Neighbouring battery modules in a 350 V pack are joined in series by a link between their terminals. The two terminals have M8 threads and flat tops at one height, 226 mm apart, but the modules' places can vary by a millimetre or so. The link carries 130 A for hours, and the pack cuts off above 150 A. An insulating cap goes over each terminal, with a slot 31 mm wide through which the link leaves. The pack is sealed and warm, and a dropped tool must not be able to short the link. Each pack takes nine, so 450 a year.

Both terminals are level, so the link can stay flat. It is 3 mm copper sheet, laser cut, 30 mm wide to pass the caps' slots and 256 mm long.

Its 90 mm² carry 130 A at 1.4 A/mm². Between the terminals the resistance is about 43 microhm, so it sheds only 0.7 W. Beside a screw hole 63 mm² remain, still only 2.1 A/mm².

The holes are slots of 12 × 9 mm along the bar. They let each M8 screw sit up to 2 mm off its place, so the link does not strain the terminals. Corners are rounded to 6 mm and edges deburred, because a sharp edge would thin the insulation. The bar is tinned against oxide, then powder coated except where the terminals and washers press on it.

The model, in FreeCAD:

```python
"""Busbar."""

import FreeCAD as App
import Part
from FreeCAD import Vector

MODULE_X = (-189, 37, 263, 489)
BUSBAR_W = 30
BUSBAR_T = 3
CLEARANCE = {3: 3.4, 4: 4.5, 5: 5.5, 6: 6.6, 8: 9, 10: 11}
MODULE_PITCH = MODULE_X[1] - MODULE_X[0]


def slot(x, length, width, height):
    r = width / 2
    c = length / 2 - r
    wire = Part.Wire([
        Part.LineSegment(Vector(x - c, -r, 0), Vector(x + c, -r, 0)).toShape(),
        Part.Arc(Vector(x + c, -r, 0), Vector(x + c + r, 0, 0), Vector(x + c, r, 0)).toShape(),
        Part.LineSegment(Vector(x + c, r, 0), Vector(x - c, r, 0)).toShape(),
        Part.Arc(Vector(x - c, r, 0), Vector(x - c - r, 0, 0), Vector(x - c, -r, 0)).toShape(),
    ])
    return Part.Face(wire).extrude(Vector(0, 0, height))


length = MODULE_PITCH + BUSBAR_W
bar = Part.makeBox(length, BUSBAR_W, BUSBAR_T, Vector(-length / 2, -BUSBAR_W / 2, 0))
corners = [e for e in bar.Edges if e.BoundBox.ZLength > BUSBAR_T / 2]
bar = bar.makeFillet(6, corners)

for x in (-MODULE_PITCH / 2, MODULE_PITCH / 2):
    bar = bar.cut(slot(x, 12, CLEARANCE[8], BUSBAR_T))

result = bar
Part.show(result)
```
